Motor current in a forklift's power panel has to cross from a thyristor's heat sink to a transformer terminal. Design the conductor between them.

- Datum: the axis of the sink's M6 bolt, at the copper contact face that looks up from the sink. This face is 15 mm across.
- The transformer's terminal is a flat copper flag with an M8 bolt, 109.2 mm away horizontally. The conductor goes under the flag, whose underside is parallel to the sink's contact face and 9.5 mm above it.
- The flag is slotted and takes up the scatter in position.
- On the M6 end lie a 12 mm wide cable lug, which points 62° away from the line to the M8 bolt, and an 18 mm washer; a 20 mm washer bears on the M8 end from below. They must lie flat.
- Current: 150 A for an hour, 450 A for up to 10 s; at most 3.5 A/mm² at 150 A along the run between the joints.
- Still air, up to 50 °C.
- 1,500 a year.

One contact face looks up and the other looks down, 9.5 mm higher. A straight 9.5 mm copper rod fits between them without a bend: one end is pressed flat level with the rod's underside, the other level with its top.

The rod has 71 mm², so 150 A gives 2.1 A/mm². Over 109 mm that is about 27 microhm and 0.6 W. Ten seconds at 450 A warm it by some 2 K.

Each end is flattened to 18.6 x 3.8 mm, which keeps the rod's 71 mm². The flats run 13 mm inwards from the bolt centres, so even the 20 mm washer stays clear of the tapers, which are 11.4 mm long. At the M8 hole 37 mm² is left, but there the flag lies on the copper and shares the current.

The holes are round, 6.6 mm for M6 and 9 mm for M8, because the flag's slot takes up the scatter. Cutting, flattening and piercing rod wastes little copper and suits a press shop at 1,500 a year.

The model, in build123d:

```python
"""Busbar. Round copper with its ends flattened to opposite sides.

The origin is on the M6 bolt's axis at the rod's mid-height, 4.75 mm above the sink's contact face; x runs to the M8 bolt.
"""

from math import dist
from build123d import *

CLEAR = {4: 4.5, 5: 5.5, 6: 6.6, 8: 9, 10: 11}
PLATE_W = 262
PLATE_T = 6
SHEET_T = 0.5
BLOCK_W, BLOCK_L, BLOCK_T, BLOCK_GAP = 102, 206, 22, 12
BLOCK_X = (14, 14 + BLOCK_W + BLOCK_GAP)
BLOCK_Y = (PLATE_W - BLOCK_L) / 2
BLOCK_Z = PLATE_T + SHEET_T
DECK = BLOCK_Z + BLOCK_T
DISC_H = 14
SINK_W, SINK_L, SINK_T, SINK_BOLT_EDGE = 76, 114, 25, 7.5
SINK_Z = DECK + DISC_H
SINK_TOP = SINK_Z + SINK_T
STACK_AT = [(x + BLOCK_W - SINK_W / 2, BLOCK_Y + BLOCK_L - SINK_L / 2) for x in BLOCK_X]
SINK_BOLT = (SINK_W / 2 - SINK_BOLT_EDGE, SINK_BOLT_EDGE - SINK_L / 2)
SINK_BOLT_AT = [(x + SINK_BOLT[0], y + SINK_BOLT[1]) for x, y in STACK_AT]
STACK = 24
CORE_AT = (298, 60.5)
CORE_TURN = -43
TRANSFORMER = Location(CORE_AT, CORE_TURN)
FORMER_PLAY = 0.3
FORMER_T = 1.5
SECONDARY_T = 6.5
BARRIER_WRAP_T = 0.5
ON_SECONDARY = FORMER_T + SECONDARY_T
ON_BARRIER = ON_SECONDARY + BARRIER_WRAP_T
COPPER_T = 3
FLAG_X = -3.5
BUSBAR_D, BUSBAR_END, BUSBAR_FLAT = 9.5, 9, 22
PADDLE_T, PADDLE_W, PADDLE_RUN = 0.4 * BUSBAR_D, 1.96 * BUSBAR_D, 1.2 * BUSBAR_D
START_Y = -(STACK / 2 + FORMER_PLAY + ON_BARRIER + COPPER_T / 2)
BIMETAL = (6.5, 15, 1)  # keeps the bare copper off the aluminium
BUSBAR_Z = SINK_TOP + BIMETAL[2]
START_Z = BUSBAR_Z + BUSBAR_D + COPPER_T / 2
START_BOLT = 29.5
START_FLAG = TRANSFORMER * Pos(FLAG_X, START_Y, START_Z)
START_BOLT_AT = tuple((START_FLAG * Pos(0, -START_BOLT)).position)[:2]
BUSBAR_SPAN = dist(SINK_BOLT_AT[1], START_BOLT_AT)

# the paddles' ends are square
with BuildPart() as bar:
    for end, way in ((-BUSBAR_END, 1), (BUSBAR_SPAN + BUSBAR_END, -1)):
        with BuildSketch(Plane.YZ.offset(end + way * BUSBAR_FLAT)):
            with Locations((0, way * (PADDLE_T - BUSBAR_D) / 2)):
                Rectangle(PADDLE_W, PADDLE_T)
        with BuildSketch(Plane.YZ.offset(end + way * (BUSBAR_FLAT + PADDLE_RUN))):
            Circle(BUSBAR_D / 2)
        faces = bar.pending_faces[:]
        loft()
        extrude(faces[0], BUSBAR_FLAT, dir=(-way, 0, 0))
        extrude(faces[1], (BUSBAR_SPAN / 2 + BUSBAR_END) - BUSBAR_FLAT - PADDLE_RUN, dir=(way, 0, 0))
    Hole(CLEAR[6] / 2)
    with Locations((BUSBAR_SPAN, 0)):
        Hole(CLEAR[8] / 2)

result = bar.part
```
